- Seats a motor's rear ball bearing in a die-cast aluminium bracket. The outer ring must slide lengthwise as the shaft grows with heat.
- Datum: the bearing's front face z = 0, rearward positive.
- Bearing: 62 across, 16 wide; 435 N radial.
- Behind it, a wave washer 52 × 61 works at a height of 3 mm and pushes with 180 N.
- Bracket: bore 70.00 to 70.02 in a hub 80 across, open at the front from z = -2, with a shoulder at z = 21 round a 30 mm hole. Normal running is below 100 °C.
- The shaft behind the bearing is 30 across, then 26.
- It must stay put when the bearing is pulled out for replacement.
- Needed: 3,000 a year.

A bearing sliding directly in aluminium would wear its seat, and the seat would open as it warms. A cup of C45 wears less, and its bore opens only about three quarters as much: steel grows about half as much as aluminium, but the bracket's squeeze on the cup eases too.

It is 70.10 mm outside, with 0.02 of minus tolerance, which gives 0.06 to 0.10 mm of grip. Aluminium outgrows it by about 0.007 mm in 10 K, so even the least grip lasts to about 100 °C. That is the limit of this joint.

Pressing closes the bore by up to 0.04 mm. It is therefore turned to 62.05, with 0.02 of plus tolerance and none of minus, leaving at least about 0.01 mm for the bearing to slide. Outside and bore are cut in one chucking, so they run true to each other.

The cup is 23 long, with a 2 mm floor that takes the wave washer and rests on the bracket's shoulder. Its 48 mm opening clears the shaft. Chamfers lead in the cup and the bearing.

CAD program (build123d, mm):

```python
"""Bearing liner. Its front end is at z = 0 here, 2 mm ahead of the bearing's front face; rearward is positive."""

from math import hypot
from build123d import *

REAR_BEARING = (30, 62, 16)
SLEEVE_D = 70
SLEEVE_GRIP = 0.1
SLEEVE_L = 23
SLEEVE_FLOOR = 2
SLEEVE_OPENING = 48
SLEEVE_BORE = REAR_BEARING[1] + 0.05  # closes by 0.04 as it is pressed in


def chamfered(points):
    """Corners (r, z), or (r, z, chamfer), as a plain list of points."""
    out = []
    for before, (r, z, *c), after in zip([points[-1], *points], points, [*points[1:], points[0]]):
        for other in (before, after) if c else ():
            k = c[0] / hypot(other[0] - r, other[1] - z)
            out.append((r + (other[0] - r) * k, z + (other[1] - z) * k))
        if not c:
            out.append((r, z))
    return out


def section(points):
    """The half section of a round piece."""
    with BuildSketch(Plane.XZ) as s:
        Polygon(*chamfered(points), align=None)
    return s.sketch


SLEEVE = [(SLEEVE_BORE / 2, 0, 0.8), ((SLEEVE_D + SLEEVE_GRIP) / 2, 0, 0.3), ((SLEEVE_D + SLEEVE_GRIP) / 2, SLEEVE_L, 0.8), (SLEEVE_OPENING / 2, SLEEVE_L, 0.3),
          (SLEEVE_OPENING / 2, SLEEVE_L - SLEEVE_FLOOR), (SLEEVE_BORE / 2, SLEEVE_L - SLEEVE_FLOOR)]

with BuildPart() as p:
    revolve(section(SLEEVE), Axis.Z)

result = p.part
```
